Four vacuum pumps in a row blow into one common pipe, which leads to the factory's exhaust. The gas carries methane and fine oxide dust.

Datum: closed end of the pipe, distances along its axis.
- Pump risers: tubes of Ø60, bore 54, coming from below at 130, 1,280, 2,430 and 3,580 mm. They are cut square and end 38 mm below the pipe's axis.
- Beside each riser there must be access for cleaning, through a port with a tube of Ø50 at 390, 1,540, 2,690 and 3,840 mm, facing sideways toward the machine. The port's tube is cut square and ends 42 mm from the pipe's axis.
- Outlet: an ISO-K100 flange with a bore of 102 mm begins at 4,218 mm.
- The risers carry the pipe, each through a short bellows; there is no other support.
- Usually one pump at a time pumps down from atmosphere.
- All joints gas-tight. Make 60 a year.

Dust settles on steps and in corners, so the pipe is one straight length with one bore from end to end.

It is 304L tube, 108 × 3 mm. Its 102 mm bore matches the flange, so there is no ledge at the outlet. The bore has 3.6 times the area of one riser, which is ample when a single pump blows hard.

The tube is sawn to 4,218 mm. Four Ø60.5 holes underneath and four Ø50.5 holes in the side are then milled through one wall only. The branch tubes enter the holes and are welded round. The holes are 0.5 mm wider than the tubes: with no play, a tube that is slightly oversize would not go in.

Cut square, the risers would stand up to 13 mm above the floor of the bore, and the port tubes up to 9 mm into its side. Dust would settle on these steps. The designers of the risers and the ports are therefore asked to have the ends of all eight tubes cut to the curve of the bore, 51 mm in radius, before welding, so that they lie flush with it. The square ends are long enough for this: the curve takes at least 3 mm off each riser and 2 mm off each port tube. Until they agree, the steps remain. The model has only the pipe and its holes, not the branch tubes. Stainless steel suits both the welding and the gas.

The cleaning holes sit 260 mm along from the risers, where a brush reaches the mouth of each one.

The pipe weighs about 33 kg. Spread over four risers 1,150 mm apart, that is about 8 kg on each on average. The outlet end reaches 638 mm past the last riser, so that one carries about 10 kg. Whether their bellows hold the pipe steady without a bracket has to be tested.

CAD program (OpenSCAD, mm):

```openscad
// Exhaust header.

$fn = 96;

LEFT = [0, -90, 0];   // turns z to -x
BACK = [-90, 0, 0];   // turns z to +y
LINE_DEPTH = 6450;
MIDDLE_Y = LINE_DEPTH / 2;
TUBE_COUNT = 4;
TUBE_PITCH = 1150;
TUBE_Y = [for (k = [0 : TUBE_COUNT - 1]) MIDDLE_Y + (k - (TUBE_COUNT - 1) / 2) * TUBE_PITCH];
EXHAUST_D = 108;
PIPE_WALL = 3;
ISO_THICK = 12;
RISER_Y = -200;
RISER_D = 60;
EXHAUST_Y = [1170, 5400];
SIGHT_Y = 60;
SIGHT_D = 50;
BRANCH_PLAY = 0.5;    // lets a slightly oversize tube into its hole
eps = 0.1;

module rods(starts, way, d, length) {
    for (p = starts)
        translate(p) rotate(way) cylinder(d = d, h = length);
}

module pipe(d, wall, length) {
    difference() {
        cylinder(d = d, h = length);
        translate([0, 0, -eps]) cylinder(d = d - 2 * wall, h = length + 2 * eps);
    }
}

module exhaust_header() {
    difference() {  // z along the row of pumps, y down
        pipe(EXHAUST_D, PIPE_WALL, EXHAUST_Y[1] - EXHAUST_Y[0] - ISO_THICK);
        rods([for (y = TUBE_Y) [0, 0, y + RISER_Y - EXHAUST_Y[0]]], BACK, RISER_D + BRANCH_PLAY, EXHAUST_D);
        rods([for (y = TUBE_Y) [0, 0, y + SIGHT_Y - EXHAUST_Y[0]]], LEFT, SIGHT_D + BRANCH_PLAY, EXHAUST_D);
    }
}

exhaust_header();
```
